This part closes a pad drive's gearbox in a window robot and carries a circuit board. Datum: output axis at the glass, z off the glass; mm.
- Meet the case at z 38. Screws of 2.9 pass at (-10.4, -31.9), (23, -20.7), (10, 53.5), (27.7, 7.4) and (-24.9, 14.4).
- Clear a 45.4 gear on the axis, with a screw head to z 50, and a 27 worm wheel with pinion at (13.1, 24.7), to z 49.
- Steady that pair's 4 mm dowel, which ends at z 51.4. The case grips it at z 31.4 to 34.8; the pinion pushes it with 97 N at z 45.
- Close over a 9.5 worm along x at y 41, z 38, its 683 bearing at x 22 to 25, and a motor plate 32 x 13.6 x 1.2 at x -3.
- Clear the 27.7 motor, which lies on the worm's axis from x -3 toward -x, and its two screw heads, which stand 2.1 off the plate's other face and reach 10.5 to either side of that axis.
- Carry the board's underside at z 54, with a 2.9 screw at (12, 41).
- 60,000 a year.

The dowel decides most here. Held at one end only, it would lean under the pinion's push and spoil the mesh. A socket in the lid takes its other end over 1.4 mm, chamfers aside. By the lever it carries about 0.7 x 97 = 68 N, or 68 / (4 x 1.4) = 12 MPa, which glass-filled nylon bears easily. The hole is 4.05 mm, so the lid slips on.

The roof is 2 mm thick with its top at z 52.5. That clears the gear's screw by 0.5 mm and stays under the board. Over the worm the roof steps down to z 46.4.

The other halves of the worm bearing's seat and of the motor plate's slot are moulded in, so closing the lid traps both. Five ears 2 mm thick take the screws. A boss with a 2.45 mm pilot and two slim rests rise to z 54 for the board.

The part in CadQuery (millimetres):

```python
"""Gear lid."""

import math
import cadquery as cq

WALL = 2
DRAFT = 1
LEAD_IN = 0.3
MODULE = 1
WHEEL_TEETH, PINION_TEETH, GEAR_TEETH, WORM_PD = 25, 12, 44, 7.5
SHIFT = 0.3
CLUSTER_ANGLE = 62
WORM_Z = 38
TROUGH_TOP = 46.4
LID_TOP = 52.5
MOTOR_X = -3
MOTOR_D = 27.7
PLATE_W = 32
PLATE_H = 13.6
PLATE_T = 1.2
JOURNAL_FROM = 25
DOWEL_D = 4
DOWEL_L = 20
DOWEL_Z = 31.4
FACE_Z = 41
FACE_W = 8
BOARD_Z = 54
CLEAR_D = 3.2
BOSS_D = 6
EAR_D = 8
FILLED_PILOT = 2.45  # in glass-filled nylon


def polar(r, angle):
    return r * math.cos(math.radians(angle)), r * math.sin(math.radians(angle))


def lean(height, angle=DRAFT):
    return abs(height) * math.tan(math.radians(angle))


CLUSTER_AT = polar(MODULE * (PINION_TEETH + GEAR_TEETH) / 2, CLUSTER_ANGLE)
WORM_Y = CLUSTER_AT[1] + (MODULE * WHEEL_TEETH + WORM_PD) / 2
MOUNT_EARS = [(polar(33.5, -108), (0, 0)), (polar(31, -42), (0, 0)), ((10, 53.5), (10, WORM_Y))]  # screw, root of its ear
LID_EARS = [(polar(28.7, angle), (0, 0)) for angle in (15, 150)]
LID_POST = (12, WORM_Y)


def oblong(a, b, width, height):
    """A slot between the centres a and b, from the split upward."""
    dx, dy = b[0] - a[0], b[1] - a[1]
    return (
        cq.Workplane("XY", origin=((a[0] + b[0]) / 2, (a[1] + b[1]) / 2, WORM_Z))
        .slot2D(math.hypot(dx, dy) + width, width, math.degrees(math.atan2(dy, dx)))
        .extrude(height)
    )


def prism(x0, x1, width, z1, draft=DRAFT, r=0):
    """A block centred on the worm's axis, from the split up to z1; it narrows upward by the draft."""
    outline = cq.Sketch().rect(x1 - x0, width)
    if r:
        outline = outline.vertices().fillet(r)
    return (
        cq.Workplane("XY", origin=((x0 + x1) / 2, WORM_Y, WORM_Z))
        .placeSketch(outline)
        .extrude(z1 - WORM_Z, taper=draft)
    )


def rounds(at, d, z0, z1):
    """A boss or cored hole: d across at z1, and wider by the draft toward z0."""
    way = 1 if z1 > z0 else -1
    return cq.Workplane(
        obj=cq.Solid.makeCone(d / 2 + lean(z1 - z0), d / 2, abs(z1 - z0), cq.Vector(*at, z0), cq.Vector(0, 0, way))
    )


def holes(places, d, z0, z1):
    return cq.Workplane("XY", origin=(0, 0, z0)).pushPoints(places).circle(d / 2).extrude(z1 - z0)


GEAR_ROOM = MODULE * (GEAR_TEETH + 2 - 2 * SHIFT) + 1.4
WHEEL_ROOM = MODULE * (WHEEL_TEETH + 2) + 1.6
JOURNAL_X = MOTOR_X + JOURNAL_FROM
TROUGH_W, HEADS_W = 13.2, 22.4


def plate_slot(z1, draft=DRAFT, grow=0):
    return prism(MOTOR_X - 0.1 - grow, MOTOR_X + PLATE_T + 0.1 + grow, PLATE_W + 0.3 + 2 * grow, z1, draft)


rooms = [(MOTOR_X + 1, JOURNAL_X - 1.2, TROUGH_W), (MOTOR_X + 1, MOTOR_X + 4.4, HEADS_W)]
bowls = [((0, 0), GEAR_ROOM), (CLUSTER_AT, WHEEL_ROOM)]
ears = [at for at, _ in MOUNT_EARS + LID_EARS]

# Walls, from the split at the worm's axis up
lid = plate_slot(TROUGH_TOP, grow=1.7)
for at, d in bowls:
    lid = lid.union(rounds(at, d + 2 * WALL - 2 * lean(LID_TOP - WORM_Z), WORM_Z, LID_TOP))
for x0, x1, width in rooms:
    lid = lid.union(prism(x0, x1 + WALL, width + 2 * WALL, TROUGH_TOP, r=1))
for at, root in MOUNT_EARS + LID_EARS:
    lid = lid.union(oblong(at, root, EAR_D - 0.5, WALL))

# Half of the seat for the worm's bearing 683 (3 x 7 x 3), which takes its thrust both ways
nose = (
    cq.Workplane("YZ", origin=(JOURNAL_X, WORM_Y, WORM_Z))
    .moveTo(5.5, 0)
    .threePointArc((0, 5.5), (-5.5, 0))
    .close()
    .extrude(5.3)
)
lid = lid.union(nose)

for at, d in bowls:
    lid = lid.cut(rounds(at, d - 2 * lean(LID_TOP - WORM_Z), WORM_Z, LID_TOP - WALL))
for x0, x1, width in rooms:
    lid = lid.cut(prism(x0, x1, width, TROUGH_TOP - WALL))
for d, x0, x1 in [(7, -0.1, 3.1), (5.4, -2, 3.7)]:
    lid = lid.cut(cq.Workplane("YZ", origin=(JOURNAL_X + x0, WORM_Y, WORM_Z)).circle(d / 2).extrude(x1 - x0))
lid = lid.cut(plate_slot(WORM_Z + PLATE_H / 2 + 0.05, 0.5))
lid = lid.cut(prism(MOTOR_X - 5, MOTOR_X + 0.2, MOTOR_D + 0.8, TROUGH_TOP))
lid = lid.cut(holes(ears, CLEAR_D, WORM_Z, WORM_Z + WALL))

boss_end = FACE_Z + FACE_W + 0.3
lid = lid.union(rounds(CLUSTER_AT, DOWEL_D + 3.6, LID_TOP - WALL, boss_end))
lid = lid.cut(holes([CLUSTER_AT], DOWEL_D + 0.05, FACE_Z, DOWEL_Z + DOWEL_L + 0.3))  # carries the dowel's other end
lead_in = cq.Solid.makeCone(DOWEL_D / 2 + LEAD_IN, DOWEL_D / 2 - 0.2, LEAD_IN + 0.2, cq.Vector(*CLUSTER_AT, boss_end))
lid = lid.cut(cq.Workplane(obj=lead_in))

# A boss and two rests for the main board
lid = lid.union(rounds(LID_POST, BOSS_D, TROUGH_TOP, BOARD_Z))
lid = lid.cut(holes([LID_POST], FILLED_PILOT, TROUGH_TOP - 0.9, BOARD_Z))
for angle in (95, 250):
    lid = lid.union(rounds(polar(19, angle), 2.5, LID_TOP, BOARD_Z))

result = lid
```
